- Frames the upper or lower edge of a drawer front, hides the raw edge of its board and gives the face a raised border.
- Board: plywood, 744 long and 18 thick, 146 or 169 high.
- The drawer opening's edge lies 6 beyond the board's edge on all sides. A gap of 2 to 3 has to remain.
- The rails round the opening stand 6 in front of the board's face, and the strip should finish level with them.
- Similar upright strips meet it at the corners.
- A handle sits in the middle of the face, so keep the border under 40 wide.
- Fingers and clothes brush against it.
- 9,600 a year, in pale oak.

With 9,600 a year, one strip should serve both heights of drawer, top and bottom. Only the length matters, and that is the same for all.

It is oak, 19 × 24, rebated to an L. One leg is 4 thick and covers the full 18 mm edge of the board, leaving a 2 mm gap. The other is 6 thick, laps 15 over the face and finishes level with the rails. Glue on both faces holds it without pins.

A hollow of 5 mm radius thins the inner edge to 1 mm, so the border runs down softly to the face. The outer edges are rounded to 1.5 mm for fingers and clothes. The hollow alone would leave a square, sharp edge where it meets the front face, 14 mm from the outer edge. Hands and clothes brush against that too, so it is rounded to 1 mm in the same profiling. The designer of the upright strips is asked for the same 1 mm round, so that the edges line up at the mitres.

The section is profiled in long lengths, then mitred at 45 degrees: 752 outside, 714 inside.

CAD program (OpenSCAD, mm):

```openscad
// Long frame strip.

$fn = 96;

WIDTH = 1644;
POST = 54;
ARRIS = 1.5;
UPRIGHT = 24;
GAP = 2;
FRONT_T = 24;
FACE_T = 18;
STRIP_W = 19;
STRIP_COVE = 5;
STRIP_LIP = 4;
COVE_ARRIS = 1;  // where the cove meets the front face
INSIDE = WIDTH / 2 - POST;
OPENING = INSIDE - UPRIGHT / 2;

eps = 0.01;

// Points along an arc, both ends included
function arc(centre, r, from, to) =
    let (n = ceil(abs(to - from) / 360 * $fn))
    [for (i = [0 : n])
        let (a = from + (to - from) * i / n)
        centre + r * [cos(a), sin(a)]];

// Mitres both ends of a strip that lies along x on its outer face.
module mitre_frame(length) {
    intersection() {
        children();
        translate([0, eps, 0])
            rotate([90, 0, 0])
                linear_extrude(FRONT_T + 2 * eps)
                    polygon([
                        [-length / 2 - eps, -eps],
                        [length / 2 + eps, -eps],
                        [length / 2 - STRIP_W - eps, STRIP_W + eps],
                        [-length / 2 + STRIP_W + eps, STRIP_W + eps],
                    ]);
    }
}

length = OPENING - 2 * GAP;

// Angle below horizontal at which the cove runs into its arris
cove_end = acos(COVE_ARRIS / (STRIP_COVE + COVE_ARRIS));
cove_arris_z = STRIP_W - (STRIP_COVE + COVE_ARRIS) * sin(cove_end);

// Section of the strip, with y across and z up
module strip_profile() {
    polygon(concat(
        // Rebated strip with its outer edges rounded
        arc([-FRONT_T + ARRIS, ARRIS], ARRIS, 180, 270),
        arc([-ARRIS, ARRIS], ARRIS, 270, 360),
        [
            [0, STRIP_LIP],
            [-FACE_T, STRIP_LIP],
            [-FACE_T, STRIP_W],
        ],
        // Cove along the front edge
        [for (a = [0 : 3 : cove_end])
            [-FRONT_T + STRIP_COVE * cos(a), STRIP_W - STRIP_COVE * sin(a)]],
        // Round the edge between the cove and the front face
        arc([-FRONT_T + COVE_ARRIS, cove_arris_z], COVE_ARRIS,
            180 - cove_end, 180)
    ));
}

mitre_frame(length)
    rotate([90, 0, 90])
        linear_extrude(length + 4 * eps, center = true)
            strip_profile();
```
